The fixed jaw of a claw that picks up stones of 0.5 kg, together with the housing of the worm gear that moves the other jaw. Two a year, for dusty ground.

Datum: the moving jaw's pivot, x toward the tip, z down, y across. That jaw straddles the housing with lugs 21.4 mm apart; its body stays beyond x = 18.5. It is 27.4 wide, and its shut tip comes down to x = 41 to 43, z = 37.5.

On the pivot sits a worm wheel, 28.3 mm across and 10 wide, with 14 mm hubs in bushes 16 outside and 5 long. A pressed lid of 29 mm closes one side. The worm, 15 mm across, lies along x at z = 18.8. It has a 16 mm thrust washer, an M18 × 1 plug at x = 16 and a rear bush 10 outside. A 12 mm neck of the arm enters 8 mm deep at x = −32 and is held by an M3 set screw.

Peak torque: 6 N m.

Jaw and housing are one piece, milled from 7075, so the jaw can't shift against the gear that closes the claw.

The housing is 21 mm wide, which leaves the moving jaw's lugs 0.2 on each side. Round the pivot it has a radius of 16, so 1.5 mm of wall remains round the 29 mm wheel pocket; the same 1.5 stands beside the M18 thread. Walls this thin ask for the strong alloy. The worm's bore is 17 mm and opens at the front, where the plug closes it. Pocket and worm bore can be cut from outside without a split housing.

Below the worm the jaw becomes a scoop, 27.4 wide like its partner. It ends in a lip less than 1 mm thick, which slides under a stone and doesn't push it away. Behind the lip the scoop thickens to about 5.5 mm. The peak torque presses on the tip with 6 / 0.057 = 105 N, which bends that section with about 12 MPa.

CAD program (OpenSCAD, mm):

```openscad
// Lower jaw. The claw's fixed jaw, whose thin lip goes under a stone, and its gear housing; +z is down.

$fn = 96;
eps = 0.01;

GAP = 0.2;
LEAD_IN = 0.3;
BUSH_D = 10;
WORM_ROOM = 17;
WORM_WASHER = 1;
MOTOR_NOSE = 12;
NOSE_SCREW = 5;
NOSE_IN = 8;
COLLAR_IN = 18;
PLUG_THREAD = 18;
PLUG_L = 7;

// Small worm gearing
centres = 18.8;
face = 10;
width = 21;
hub = 14;
pocket = 29;
back = 32;
front = 16;

ARM_BORE = 17;
FORK_LUG = 3;
FORK_W = width + 2 * (GAP + FORK_LUG);

function xy(p) = [p[0], p[1]];
function unit(v) = v / norm(v);

// The arc of the given radius that rounds corner b between a and c.
function arc(a, b, c, radius) =
    let (
        u = unit(a - b),
        v = unit(c - b),
        half = acos(u * v) / 2,
        centre = b + unit(u + v) * radius / sin(half),
        start = b + u * radius / tan(half) - centre,
        from = atan2(start[1], start[0]),
        sweep = (180 - 2 * half) * sign(cross(b - a, c - b)),
        steps = ceil($fn * abs(sweep) / 360)
    )
    [for (i = [0:steps]) let (t = from + sweep * i / steps) centre + radius * [cos(t), sin(t)]];

// A polygon through corners [x, y] or [x, y, radius].
module outline(corners) {
    n = len(corners);
    polygon([
        for (i = [0:n - 1])
            let (b = corners[i])
            each len(b) == 3
                ? arc(xy(corners[(i + n - 1) % n]), xy(b), xy(corners[(i + 1) % n]), b[2])
                : [b]
    ]);
}

// A plate with its outline in x and z, centred on y = 0.
module plate(corners, thickness)
    rotate([90, 0, 0])
        linear_extrude(thickness, center = true)
            outline(corners);

// A hole with a flat bottom, from the origin along +z.
module bore(d, depth)
    translate([0, 0, -eps])
        cylinder(d = d, h = depth + eps);

// For the bush of a wheel's hub.
module hub_seat()
    translate([0, -width / 2, 0])
        rotate([-90, 0, 0]) {
            bore(hub + 2, (width - face) / 2);
            translate([0, 0, -eps])
                cylinder(d1 = hub + 2 + 2 * (LEAD_IN + eps), d2 = hub + 2, h = LEAD_IN + eps);
        }

module wheel_pocket()
    translate([0, width / 2, 0])
        rotate([90, 0, 0])
            bore(pocket, (width + face) / 2 + 0.1);

// Bores a housing: the wheel's axis is y, the worm lies along x below it (+z) and the arm's neck enters behind.
// The wall under the neck, 2.5 mm thick, has room for only five turns of its set screw.
module worm_housing() {
    screw = NOSE_SCREW - back;
    difference() {
        children();
        wheel_pocket();
        hub_seat();
        translate([front, 0, centres])
            rotate([0, -90, 0]) {
                bore(WORM_ROOM, front + back - COLLAR_IN + 0.1 + WORM_WASHER);
                bore(PLUG_THREAD, PLUG_L + 1.5);
            }
        translate([-back, 0, centres])
            rotate([0, 90, 0]) {
                bore(MOTOR_NOSE, NOSE_IN + 1);
                translate([0, 0, NOSE_IN + 1])
                    bore(BUSH_D, 8);
            }
        translate([screw, 0, centres + ARM_BORE / 2])
            rotate([180, 0, 0])
                bore(3, 3.5);
    }
}

r = front;
top = centres + ARM_BORE / 2;
scoop = [[20, 31.5], [27, 39.5, 6], [43, 37.4], [43.3, 38.2], [28, 45, 10], [-4, 38]];

worm_housing()
    union() {
        plate(concat(
            [[r, 31.5, 3.2]],
            scoop,
            [[-22, top, 6], [-back, top], [-back, 9, 2], [-9, -r, 15], [r, -r, r - 0.1]]
        ), width);
        plate(concat(scoop, [[-4, 31.5, 4]]), FORK_W);
    }
```
